It cools the four power transistors of a 1.7 kW DC converter and carries the circuit board above them. Origin: its middle, on the chassis tray; Y is the way of the air.

- Transistors lie flat on top at X ±50, Y −7 and 15, each with an M3 screw. Each gives off 8 W.
- The top face is 36 mm above the tray, level with the neighbouring stage.
- The board, 160 × 100 mm, stands on 8 mm spacers with M3 screws at X ±70, Y ±44.
- The tray has M4 threads at X ±86, Y ±35.
- Fans draw air along Y, over the tray. Walls stand at X ±96.
- The metal should stay within 40 K of the air.
- 1,200 a year. The inverter beside it needs as many heat sinks of the same width and height, 176 mm long.

Two lengths with one cross-section call for an extrusion: one die serves both stages, and this one is a 100 mm cut, drilled and tapped.

The section is a bridge. Its top is 160 mm wide and 4.5 mm thick, enough for the M3 threads. Two 2.5 mm outer walls carry it 36 mm above the tray and end in 3 mm feet, 184 mm over all, for the M4 screws.

The fins hang under the top, in the air stream, which leaves the upper face free for transistors and board. There are 14, at 10 mm pitch, 23.5 mm deep, ending 8 mm above the tray. They taper from 2 to 1.7 mm.

Their area is 14 × 2 × 0.0235 × 0.1 = 0.066 m². At a modest 20 W/m²K, the 32 W from the transistors warm the metal by about 24 K, within the 40 K allowed.

The part in build123d (millimetres):

```python
"""Converter heat sink."""

from math import radians, tan
from build123d import *

UP = (0, 0, 1)
SIDES = (-1, 1)
CLEAR = {3: 3.4, 4: 4.5, 5: 5.5, 6: 6.4}
DRAFT = 1.5
HEAVY = 3
SINK_W, SINK_H, SINK_BASE, SINK_PITCH, SINK_FOOT = 160, 36, 4.5, 10, 12
CONVERTER_L = 100
SINK_SCREW_X = (SINK_W + SINK_FOOT) / 2
SINK_SCREW_IN = 15
BOARD_SCREW_X = 70
BOARD_SCREW_IN = 6
CONVERTER_SWITCHES = [(s * 50, y, s * 90) for s in SIDES for y in (-7, 15)]


def lean(depth, angle=DRAFT):
    """How far a drafted wall falls back over that depth."""
    return abs(depth) * tan(radians(angle))


def outline(points, plane=Plane.XY):
    """A face through corners (u, v) or (u, v, radius)."""
    with BuildSketch() as sketch:
        Polygon(*[p[:2] for p in points], align=None)
        for u, v, radius in (p for p in points if len(p) > 2):
            fillet(sketch.vertices().sort_by_distance((u, v, 0))[0], radius)
    return plane * sketch.face()


def mirrored(half):
    """The corners of one half, followed by those of the other."""
    return [*half, *((-p[0], *p[1:]) for p in half[::-1])]


def pegs(points, way, d, length, taper=0):
    """Round bars that start at the points and run that way."""
    planes = [Plane(Vector(*p), z_dir=way) for p in points]
    if taper:
        return [Solid.make_cone(d / 2, d / 2 - lean(length, taper), length, plane) for plane in planes]
    return [Solid.make_cylinder(d / 2, length, plane) for plane in planes]


def cut(shapes):
    add(shapes, mode=Mode.SUBTRACT)


def drill(points, way, d, depth, taper=0):
    cut(pegs(points, way, d, depth, taper))


def at_z(points, z):
    return [(x, y, z) for x, y in points]


def around(centre, dx, dy):
    """Points dx and dy to each side of a centre: four, or two if one of the sizes is 0."""
    return sorted({(centre[0] + a * dx, centre[1] + b * dy) for a in SIDES for b in SIDES})


def sheet_holes(points, d, z=0, t=HEAVY):
    drill(at_z(points, z), UP, d, t)


def sink_section():
    """It stands on its outer walls, with the fins hanging in the air tunnel."""
    half, root, wall = SINK_W / 2, SINK_H - SINK_BASE, 2.5
    section = [(half, SINK_H, 1), (half, HEAVY, 1), (half + SINK_FOOT, HEAVY), (half + SINK_FOOT, 0), (half - wall, 0), (half - wall, root, 1)]
    for k in range(7):
        x = (6.5 - k) * SINK_PITCH
        section += [(x + 1, root, 1), (x + 0.85, 8, 0.7), (x - 0.85, 8, 0.7), (x - 1, root, 1)]
    return mirrored(section)


def sink_feet(length):
    return around((0, 0), SINK_SCREW_X, length / 2 - SINK_SCREW_IN)


def board_screws(length):
    return around((0, 0), BOARD_SCREW_X, length / 2 - BOARD_SCREW_IN)


length = CONVERTER_L
transistors = CONVERTER_SWITCHES

with BuildPart() as sink:
    extrude(outline(sink_section(), Plane.XZ), amount=length / 2, both=True)
    sheet_holes(sink_feet(length), CLEAR[4])
    sheet_holes(board_screws(length) + [at[:2] for at in transistors], 3, SINK_H - SINK_BASE, SINK_BASE)

result = sink.part
```
